We want a dark, smooth instrument panel in the hood of a warehouse truck, 100 a year, with no tooling.

It lies on the flat floor of a recess in the formed hood. The floor is 528 mm wide at the top edge and 138 mm high; its ends lean in by 14 mm toward the bottom, with corner radii of about 26 mm above and 66 below, and its walls lean outward by 20°, with a 5 mm fillet round their foot. From the recess's centre, u to the right and v up:

- Two M5 screws at u = ±235, v = 40.
- A display with a 22 mm stem at u = -150, v = 0; its 96 x 72 mm front sits on the panel, and a nut behind the hood clamps it.
- A key switch at u = 100 and a capped socket at u = 185, both at v = 0. These are sealed on the hood itself with 38 mm gaskets, and fingers must get at them.

A 12 mm trim frame will be glued round the panel's edge.

The panel carries only itself and a small display, so what counts is the surface. Acrylic sheet, 3 mm thick, comes glossy, and a laser cuts it with clean edges and no tool. The trim frame can be cemented to it.

The outline is 520 x 130 mm, 4 mm inside the recess all round. That keeps it off the fillet, which takes up 3.5 mm of the floor, so it lies flat. Its corner radii of 22 and 62 mm follow the recess.

The display's stem gets a 22.5 mm hole, and the screws get 5.5 mm holes. Key switch and socket are sealed on the hood, so the panel has to leave them free. Each gets an opening 80 mm high, 72 mm wide at the foot and 50 at the top. That clears the 38 mm gaskets and leaves room for fingers. A 13 mm bridge remains between the two openings at their foot. The corners inside have radii of 8 and 10 mm, since acrylic cracks from sharp ones.

The part in build123d (millimetres):

```python
"""Dashboard."""

from build123d import *

SIDES = (-1, 1)
CLEAR = {3: 3.4, 4: 4.5, 5: 5.5, 6: 6.6, 8: 9, 10: 11, 12: 13.5, 16: 17.5}  # ISO 273 medium
PANEL_HOLE = 22.5  # IEC 60947-5-1 push buttons
DASH_SIZE = (520, 130)
DASH_T = 3
DASH_SCREWS = [(s * 235, 40) for s in SIDES]
DASH_KEY, DASH_SOCKET, DASH_DISPLAY = (100, 0), (185, 0), (-150, 0)
DASH_SCOOP = (72, 50, 80)


def outline(*corners):
    """A face through corners (u, v) or (u, v, radius)."""
    with BuildSketch() as sketch:
        with BuildLine():
            Polyline(*[c[:2] for c in corners], close=True)
        make_face()
        for c in corners:
            if len(c) > 2 and c[2]:
                fillet(sketch.vertices().sort_by_distance((c[0], c[1], 0))[0], c[2])
    face = sketch.sketch.face()
    return face if face.normal_at().Z > 0 else -face


def holes(d, points):
    """Round holes in the sketch at hand."""
    with Locations(*points):
        Circle(d / 2, mode=Mode.SUBTRACT)


def dash_outline(grow=0):
    w, h = DASH_SIZE[0] / 2, DASH_SIZE[1] / 2
    with BuildSketch() as dash:
        add(outline((-w, h, 22), (-w + 14, -h, 62), (w - 14, -h, 62), (w, h, 22)))
        if grow:
            offset(amount=grow)
    return dash.sketch.face()


with BuildPart() as dash:
    with BuildSketch():
        add(dash_outline())
        holes(PANEL_HOLE, [DASH_DISPLAY])
        holes(CLEAR[5], DASH_SCREWS)
        foot, top, height = (v / 2 for v in DASH_SCOOP)
        with Locations(DASH_KEY, DASH_SOCKET):
            add(outline((-foot, -height, 10), (foot, -height, 10), (top, height, 8), (-top, height, 8)), mode=Mode.SUBTRACT)
    extrude(amount=DASH_T)

result = dash.part
```
